This worm takes a bed actuator's motor torque, up to 0.9 N m, to a plastic wheel at 28:1. Measured from the motor's face, its neighbours are an 8 mm shaft 18 mm long with a 3 mm cross hole at 11 mm, a 6 mm plain bush at 53 to 59 mm, and the wheel, centred at 40 mm with its axis 31 mm away at right angles: 28 right-hand teeth at 8°, 20° flanks, pitch diameter 49.5 mm, 3.28 mm thick at the pitch circle and 14 mm wide. It runs greased inside a bracket with 18 mm of clear bore, feels 390 N along its axis and 175 N across it, and is made 20,000 times a year.

One start for 28 teeth gives the ratio, and the centre distance leaves a pitch diameter of 62 − 49.5 = 12.5 mm. The axial pitch is 5.55 mm. Because the plastic teeth are thick, the groove is widened to 3.53 mm at the pitch line, which leaves 0.25 mm of backlash. The remaining 2 mm of thread is ample in steel.

C45 bar is turned, thread included, and polished, since the flanks slide on plastic. The thread runs from 27 to 45 mm along the part, centred on the wheel, and a relief groove below root diameter gives the tool its run-out.

The 15 mm hub leaves a 3.5 mm wall round the shaft. A 3 mm cross hole takes a spring pin, which carries torque and thrust in both directions. The front journal is 5.92 mm, for 0.08 mm of play in the bush.

The model, in build123d:

```python
"""Worm. z runs from the hub's end, 4 mm in front of the motor's face; the wheel's axis passes on the +Y side at z = 36."""

from math import asin, cos, degrees, pi, radians, tan
from build123d import *

MODULE = 1.75
PRESSURE = 20
WORM_D = 12.5
THICKEN = 0.75  # the plastic teeth gain what the steel thread gives up
LEAD_ANGLE = degrees(asin(MODULE / WORM_D))
WORM_LEAD = pi * MODULE / cos(radians(LEAD_ANGLE))
WORM_TIP, WORM_ROOT = WORM_D + 2 * MODULE, WORM_D - 2.5 * MODULE
WORM_FLAT = WORM_LEAD / 2 + THICKEN - 2.5 * MODULE * tan(radians(PRESSURE))
SHAFT_D = 8
WORM_Y, WORM_L, WORM_HUB, WORM_FROM, WORM_TO, WORM_BORE, PIN_D, PIN_Z, TIP_D, TIP_PLAY = -36, 56, 15, 27, 45, 15, 3, 7, 6, 0.08
ALONG_X = Rot(Y=90)


def turned(*outline):
    """A body of revolution about Z from (diameter, z) corners."""
    with BuildPart() as body:
        with BuildSketch(Plane.XZ):
            Polygon(*[(d / 2, z) for d, z in outline], align=None)
        revolve(axis=Axis.Z)
    return body.part


def sleeve(bore, d, length):
    return turned((bore, 0), (d, 0), (d, length), (bore, length))


def shaft(outline, *grooves):
    """A solid round from (diameter, z) corners, with grooves (diameter, from, to)."""
    with BuildPart() as body:
        add(turned((0, outline[0][1]), *outline, (0, outline[-1][1])))
        add([Pos(Z=start) * sleeve(d, 2 * d, end - start) for d, start, end in grooves], mode=Mode.SUBTRACT)
    return body.part


def thread_grooves(floor_d, mouth_d, flat, angle, lead, start, turns):
    """The turns of a right-hand groove whose middle crosses +X at z = start."""
    wide = flat + abs(mouth_d - floor_d) * tan(radians(angle))
    corners = [(floor_d, -flat), (mouth_d, -wide), (mouth_d, wide), (floor_d, flat)]
    section = Face(Wire.make_polygon([(d / 2, 0, w / 2) for d, w in corners]))
    turn = Solid.sweep(section, Edge.make_helix(lead, lead, floor_d / 2), is_frenet=True)
    return [Pos(Z=start + k * lead) * turn for k in range(turns)]


WORM_OUTLINE = [(WORM_HUB - 1, 0), (WORM_HUB, 0.5), (WORM_HUB, WORM_FROM - 1), (WORM_TIP, WORM_FROM - 1), (WORM_TIP, WORM_TO),
                (TIP_D - TIP_PLAY, WORM_TO), (TIP_D - TIP_PLAY, WORM_L - 0.5), (TIP_D - 1, WORM_L)]
WORM_RELIEF = (WORM_ROOT - 0.2, WORM_FROM - 6, WORM_FROM)
WORM_START = -WORM_Y - 2.25 * WORM_LEAD  # a groove faces the wheel's top tooth

with BuildPart() as worm:
    add(shaft(WORM_OUTLINE, WORM_RELIEF))
    add(thread_grooves(WORM_ROOT, WORM_TIP + 0.5, WORM_FLAT, PRESSURE, WORM_LEAD, WORM_START, 5), mode=Mode.SUBTRACT)
    add(turned((0, 0), (SHAFT_D, 0), (SHAFT_D, WORM_BORE), (0, WORM_BORE + 1.4)), mode=Mode.SUBTRACT)
    with Locations(Pos(Z=PIN_Z) * ALONG_X):
        Hole(PIN_D / 2)

result = worm.part
```
